A small indoor robot car, built 2,000 times a year, needs a bottom plate that ties its two side rails together and carries about 2 N of battery and electronics. Measured from the car's centre, with y along it, the rails' outer faces stand at x ±70 and offer M3 threads at (±63.3, ±54.5). The battery holder takes two M3 screws from above at (±22.5, 51), and a circuit board sits 4.5 mm above the plate on four M3 points at (±36, -19) and (±36, 17). At each end a panel slides on lengthwise; its lower flange ends at y ±78.4 and has a central notch 20 mm wide and 2 mm deep, by which this plate must centre and stop it. Nothing for battery or board may hang below the underside, because it runs only 13 mm above the ground.

The load is only 2 N, so the plate can be plain flat sheet: 1.52 mm 5052-H32, laser cut and anodised, with no bends.

It measures 140 x 156 mm, flush with the rails and 0.4 mm short of each end panel. A tongue at each end is 19.7 mm wide, which leaves 0.15 mm a side in the notch. It stands out 2.4 mm, so it crosses the gap and touches the bottom of the notch. That gives the panel its position without a gauge. Chamfers of 0.8 mm lead it in.

Threads cut in 1.52 mm sheet would have only three turns. The two 4.37 mm holes therefore take flush clinch nuts for the battery holder, and the four 4.2 mm holes take clinch posts for the board. Both end level with the underside. The four rail holes are 3.4 mm, which gives M3 screws 0.2 mm all round.

CAD program (CadQuery, mm):

```python
"""Floor."""

import cadquery as cq

SHEET = 1.52  # all plates
BOX_W = 140
PLATE_L, SEAM = 156, 0.4  # deck and floor, and their gap to the end panels
TONGUE_W, TONGUE_PLAY, TONGUE_LEAD, NOTCH_DEPTH = 20, 0.3, 0.8, 2  # a tongue of the floor centres each end panel and stops it
M3_LOOSE = 3.4
FLUSH_NUT_HOLE = 4.37
POST_D = 4.2
PLATE_SCREW_Y = 54.5
SCREW_X = 63.3
SIDES = (1, -1)
PLATE_SCREWS = [(s * SCREW_X, t * PLATE_SCREW_Y) for s in SIDES for t in SIDES]
DRIVER_L, DRIVER_W, DRIVER_Y = 80, 44, -1
DRIVER_HOLES = [(s * (DRIVER_L / 2 - 4), t * (DRIVER_W / 2 - 4)) for s in SIDES for t in SIDES]
DRIVER_SCREWS = [(x, DRIVER_Y + y) for x, y in DRIVER_HOLES]
CELL_PITCH = 15
HOLDER_Y = 51
HOLDER_HOLES = [(s * 1.5 * CELL_PITCH, 0) for s in SIDES]  # in the ribs between the cells, so that no cell lies on a screw
FLOOR_NUTS = [(x, HOLDER_Y + y) for x, y in HOLDER_HOLES]

tongues = (
    cq.Workplane("XY")
    .rect(TONGUE_W - TONGUE_PLAY, PLATE_L + 2 * (SEAM + NOTCH_DEPTH))
    .extrude(SHEET)
    .edges("|Z")
    .chamfer(TONGUE_LEAD)
)
floor = cq.Workplane("XY").rect(BOX_W, PLATE_L).extrude(SHEET).union(tongues)
for places, d in ((PLATE_SCREWS, M3_LOOSE), (FLOOR_NUTS, FLUSH_NUT_HOLE), (DRIVER_SCREWS, POST_D)):
    floor = floor.cut(cq.Workplane("XY").pushPoints(places).circle(d / 2).extrude(SHEET))

result = floor
```
